This insulates a motor's coil from the iron of its slot; the drive's link is 560 V. Twelve go into each motor, so 72,000 a year.

The slot is symmetric about a radius. Measured from the shaft axis it is 13.9 wide at its roof, 55 out, and widens to 24.5 at 74.8 out. From there the floor rises to a shallow peak at 78.1. Its floor corners have a radius of 1. The mouth in the roof is 3.6 wide. The iron is 74.9 long and may come out 0.5 longer or shorter. A plastic insulator caps each end: its 1.8 thick plate continues the slot's outline, and the wire bends over its posts. After winding, a 12.4 wide wedge slides in under the roof and closes the slot. The coil fills the slot closely, so thickness costs copper. Allow for about 130 °C.

The wire must never face bare iron, not even at the wedge's edges. A single film therefore covers floor and flanks, then turns in under the tooth tips. Its lips end 2 from the slot's middle, just clear of the 3.6 mouth, and lap each side of the 12.4 wedge by 4.2.

PET film of 0.35 is tough enough to fold and push in, and takes little room from the copper. It is cut flat on a steel-rule die, then folded hot over a form. Outside bends have a radius of 1 to match the slot's floor corners.

At 78.9 long it stands out 2 at each end of the iron. This collar covers the joint between the iron and the end insulator's plate, while the insulator's posts carry the wire's bends. A stack that comes out 0.5 long still leaves 1.75 at each end. PET is near its limit at 130 °C, so the winding must not run hotter.

The model, in FreeCAD:

```python
"""Slot liner. A folded film that lines floor and flanks, turns in under the teeth's tips, and stands out at both ends of the stack."""

import math
import FreeCAD as App
import Part
from FreeCAD import Vector

SHEET_T = 0.35
SHEETS = 214
STACK = SHEETS * SHEET_T
TEETH = 12
TOOTH_W = 15
SLOT_FLOOR = 75.4
SLOT_ROOF = 55
PITCH = 360 / TEETH
LINER_T, LINER_OVER, LINER_LIP, LINER_R = 0.35, 2, 2, 0.65  # the lips end so far from the slot's middle, and lap the wedge by 4.2


def polar(r, angle):
    return r * math.cos(math.radians(angle)), r * math.sin(math.radians(angle))


def slot_corners(inset=0.0, roof=SLOT_ROOF):
    """A slot about +x, from one end of its roof over the floor to the other; inset moves flanks and floor inward."""
    c, s = polar(1, PITCH / 2)
    flank, floor = TOOTH_W / 2 + inset, SLOT_FLOOR - inset
    side = [(roof, (roof * s - flank) / c), (floor * c + flank * s, floor * s - flank * c)]
    return [*[(x, -y) for x, y in side], (floor / c, 0), *side[::-1]]


def liner_corners(inset=0.0):
    """A face of the liner, from one lip's end round the slot to the other's."""
    roof = SLOT_ROOF + inset
    return [(roof, -LINER_LIP), *slot_corners(inset, roof), (roof, LINER_LIP)]


def rounded(corners, radius):
    """Edges along the corners, with an arc at each one between the two ends."""
    points = [Vector(x, y, -LINER_OVER) for x, y in corners]
    edges, start = [], points[0]
    for before, corner, after in zip(points, points[1:], points[2:]):
        u = (before - corner).normalize()
        v = (after - corner).normalize()
        half = u.getAngle(v) / 2
        reach = radius / math.tan(half)
        middle = corner + (u + v).normalize() * (radius / math.sin(half) - radius)
        arc_start, arc_end = corner + u * reach, corner + v * reach
        edges.append(Part.LineSegment(start, arc_start).toShape())
        edges.append(Part.Arc(arc_start, middle, arc_end).toShape())
        start = arc_end
    edges.append(Part.LineSegment(start, points[-1]).toShape())
    return edges


def lip_end(p, q):
    return Part.LineSegment(Vector(*p, -LINER_OVER), Vector(*q, -LINER_OVER)).toShape()


inner, outer = liner_corners(LINER_T), liner_corners()
film = Part.Wire([
    *rounded(outer, LINER_R + LINER_T),
    lip_end(outer[-1], inner[-1]),
    *rounded(inner[::-1], LINER_R),
    lip_end(inner[0], outer[0]),
])
liner = Part.Face(film).extrude(Vector(0, 0, STACK + 2 * LINER_OVER))

result = liner
Part.show(result)
```
